The user reads a pipette's volume on two small number drums inside it. This part covers them.

- Datum: the drums' axis. The drums have a radius of 6.7 mm.
- The inner body has a flat seat 7.3 mm from the axis, in a pocket 8.4 × 26.2 mm with 0.9 mm corners. The opening behind it is 6.4 × 24.5 mm.
- A handle then slides over from above. Its round inside has a radius of 9.44 mm at the pocket's upper end and 9.71 mm at the lower. Its own opening, 6.5 × 20.9 mm on the inside, is centred on the pocket.
- Figures must be clear through the whole opening.
- Wiped daily with 70% ethanol; knocks from bench use.
- Laid in by hand; 50,000 a year.

The pane must be clear and tough, so it is moulded in polycarbonate between polished halves. Alcohol can craze polycarbonate that is under stress, which rules out a press or snap fit. The pane lies loose in its pocket, and the handle keeps it there.

It measures 8.2 × 26 mm, 0.1 mm free on each side, with 0.8 mm corners. The back is flat and rests on the seat, 0.6 mm from the drums. The front is a barrel of 9.29 mm radius, which clears the tighter upper end of the handle by 0.15 mm as it slides over. That makes the pane 2.0 mm thick in the middle and about 1.0 mm at its long edges.

Each end runs about 2.5 mm under the handle. The gate sits on one of these ends, where its mark can't be seen. It must be trimmed flush: a stub over 0.2 mm proud would wedge the pane in its pocket and put it under stress.

The part in FreeCAD (millimetres):

```python
"""Window."""

import FreeCAD as App
import Part
from FreeCAD import Vector
from math import radians, tan

DRAFT = 0.6
SLOPE = tan(radians(DRAFT))
GRIP = (11.4, 8.6, 11, 40)  # the handle's section at its mouth. Only the first is used here: the outside radius round the drums' axis
RIM_WALL = 1.3
WINDOW_Z = 50
PANE, PANE_Y = (8.2, 26), -7.3


def handle_inside(z):
    return GRIP[0] - RIM_WALL - z * SLOPE


pane = Part.makeBox(PANE[0], 3, PANE[1], Vector(-PANE[0] / 2, PANE_Y - 3, -PANE[1] / 2))
corners = [e for e in pane.Edges if e.BoundBox.YLength > 1]
pane = pane.makeFillet(0.8, corners)
inside = Part.makeCylinder(handle_inside(WINDOW_Z + PANE[1] / 2) - 0.15, 30, Vector(0, 0, -15))
pane = pane.common(inside)

result = pane
Part.show(result)
```
